- Carries one side of a rope hoist on the rear end of an arm.
- The arm is a steel box tube, 140 mm high with a 5 mm wall and 10 mm corners, so its side is flat over 120 mm.
- Datum: the middle of that side, on the bolt line. The tube ends 28 mm behind it, and a cable gland begins about 38 mm ahead.
- The hoist's side plate is 15 mm thick and stands 16 mm off the tube. Shims of 0.5 to 1.5 mm take up welding error. Three M10 bolts, 30 mm long, pass through it at heights of −36, 0 and 36 mm.
- Worst load on each side: 750 N forwards, acting 134 mm above the datum.
- Indoors.
- 240 a year, two on each arm.

A 5 mm tube wall holds only three turns of an M10 thread, so the thread gets a block of its own. Fifteen millimetres of S235, with a 1 mm shim, fills the 16 mm gap. A 30 mm bolt then has 14 mm of thread in it.

The rope's pull gives 750 N × 0.134 m = 100 N m. Over the outer bolts, 72 mm apart, that is 1.4 kN each, and the direct pull adds 250 N. M10 bolts take it easily.

The pad is 112 mm high, which stays on the flat of the tube and leaves 4 mm above and below for the weld. Its 52 mm width stops 2 mm short of the tube's end and well clear of the gland.

It is laser-cut, tapped right through in a jig, welded on and painted with the arm.

CAD program (CadQuery, mm):

```python
"""Hoist pad."""

import cadquery as cq

PAD_L = 52
PAD_H = 112
PAD_T = 15
PAD_BOLT_PITCH = 36
PAD_TAPS = [(0, y) for y in (-PAD_BOLT_PITCH, 0, PAD_BOLT_PITCH)]

result = (
    cq.Workplane("XY")
    .box(PAD_L, PAD_H, PAD_T, centered=(True, True, False))
    .edges("|Z")
    .fillet(5)
    .faces(">Z")
    .workplane(origin=(0, 0, PAD_T))
    .pushPoints(PAD_TAPS)
    .hole(10)
)
```
